This part holds an ultrasonic sensor upright on a servo's horn, so that a football robot can look 90 degrees to either side. Datum: the turning axis at the horn's top face.

The horn is a bar 32 x 5 mm with M1.6 holes 13 mm to each side of the axis. A screw head 4 mm across stands at its centre and must stay within reach.

The sensor is a board 45 x 20 mm with corner holes on 41 x 16.5 mm. Two cans, 16 mm across, 12 mm long and 26 mm apart, face forward. A crystal 11 mm wide and 3.5 mm high stands between them, at an edge that varies between makes. Header pins rise from the back. The 2.8 mm cable must not pull on its solder joints.

Keep the sweep small: the robot's bumper ends 25 mm ahead of the axis. Pupils may lift the robot, 15 N, by the cans. 1,000 a year.

One bend is enough: a foot on the horn and an upright frame for the board, in 1 mm DC01, laser-cut.

The board sits behind the frame, with its cans through 16.5 mm openings and four M1.6 screws at its corners. The frame's middle is cut away, at least 13 mm wide over the board's full height, so the crystal fits at either edge.

The frame's rear face stands only 6 mm ahead of the axis, to keep the sweep small. Looking forward, the cans end 18 mm ahead. Turned about 50 degrees, their outer edge reaches some 27 mm, 2 mm past the bumper, and I accept that.

The foot has a 4.4 mm hole round the horn's screw, which goes in after the foot is on the horn and before the sensor is fitted. An ear at the back has a slot for a cable tie, which takes the pull off the solder.

Lifting by the cans bends the foot at its hole line with about 30 N/mm², so 1 mm is enough there.

CAD program (OpenSCAD, mm):

```openscad
// Sensor bracket.

$fn = 96;
eps = 0.01;

SHEET = 1;
BEND_R = 1;
OUTER_R = BEND_R + SHEET;
EDGE_R = 1;
M16_HOLE = 2;
HORN_SCREW_X = 13;
SENSOR_H = 20;
SENSOR_HOLES = [41, 16.5];
CAN_D = 16;
CAN_PITCH = 26;
FRAME_W = 46;
FRAME_H = 24;
FRAME_FOOT = 11;
FRAME_AHEAD = 6;
FRAME_NOTCH = [25, 18];  // the notch's width at the top and between the cans
FRAME_SILL = 4.5;
SENSOR_RISE = 13;
CRYSTAL_WINDOW = 13;  // open down to the board's edge, wherever the module has its crystal
TIE_SLOT = [3.5, 2];
TIE_WEB = 2;
TIE_EAR_X = -10;
TIE_EAR_W = 8;
TIE_EAR_END = 9;
SIDES = [1, -1];

root = BEND_R - FRAME_AHEAD;
middle = SENSOR_RISE - OUTER_R;
top = FRAME_H - OUTER_R;

module rounded_rectangle(size, r) {
    offset(r = r) square([size[0] - 2 * r, size[1] - 2 * r], center = true);
}

// The slot for a cable tie, behind the ear's edge
module tie_slot() {
    translate([TIE_EAR_X, TIE_EAR_END - TIE_WEB - TIE_SLOT[1] / 2])
        rounded_rectangle(TIE_SLOT, EDGE_R / 2);
}

module foot_outline() {
    spare = 2 * EDGE_R;  // keeps the corners at the bend square
    difference() {
        offset(r = -EDGE_R) offset(r = 2 * EDGE_R) offset(delta = -EDGE_R) {
            translate([-FRAME_W / 2, root - spare])
                square([FRAME_W, FRAME_FOOT - OUTER_R + spare]);
            translate([TIE_EAR_X - TIE_EAR_W / 2, 0])
                square([TIE_EAR_W, TIE_EAR_END]);  // ear for the cable's tie
        }
        translate([-FRAME_W, root - 2 * spare]) square([2 * FRAME_W, 2 * spare]);
    }
}

// The foot lies on the horn, with the pan axis at the origin.
module foot() {
    difference() {
        foot_outline();
        tie_slot();
        circle(2.2);  // clears the horn screw's head
        for (i = SIDES)
            translate([i * HORN_SCREW_X, 0]) circle(d = M16_HOLE);
    }
}

module frame_outline() {
    r = 2 * EDGE_R;
    hull() {
        translate([-FRAME_W / 2, 0]) square([FRAME_W, top - r]);
        for (i = SIDES)
            translate([i * (FRAME_W / 2 - r), top - r]) circle(r);
    }
}

module sensor_opening() {
    wide = FRAME_NOTCH[0] / 2;
    narrow = FRAME_NOTCH[1] / 2;
    shoulder = middle + CAN_D / 4;
    over = eps * (wide - narrow) / (top - shoulder);

    // the flared notch and the cans, with the tips between them rounded
    offset(r = -EDGE_R / 2) offset(delta = EDGE_R / 2) {
        polygon([
            [-narrow, middle], [narrow, middle], [narrow, shoulder],
            [wide + over, top + eps], [-wide - over, top + eps], [-narrow, shoulder]
        ]);
        for (i = SIDES)
            translate([i * CAN_PITCH / 2, middle]) circle(CAN_D / 2 + 0.25);
    }
    translate([-narrow, FRAME_SILL]) square([2 * narrow, shoulder - FRAME_SILL]);
    translate([0, middle]) rounded_rectangle([CRYSTAL_WINDOW, SENSOR_H], EDGE_R);
}

module frame() {
    difference() {
        frame_outline();
        sensor_opening();
        for (i = SIDES, j = SIDES)
            translate([i * SENSOR_HOLES[0] / 2, middle + j * SENSOR_HOLES[1] / 2])
                circle(d = M16_HOLE);
    }
}

// The bend's section, reaching just into the foot and the frame
module bend() {
    step = 360 / $fn;
    polygon([
        [eps, -OUTER_R],
        for (a = [270 : -step : 180]) OUTER_R * [cos(a), sin(a)],
        [-OUTER_R, eps],
        [-BEND_R, eps],
        for (a = [180 : step : 270]) BEND_R * [cos(a), sin(a)],
        [eps, -BEND_R]
    ]);
}

union() {
    linear_extrude(SHEET) foot();

    translate([0, root, OUTER_R]) rotate([90, 0, 90])
        linear_extrude(FRAME_W, center = true) bend();

    translate([0, root - BEND_R, OUTER_R]) rotate([90, 0, 0])
        linear_extrude(SHEET) frame();
}
```
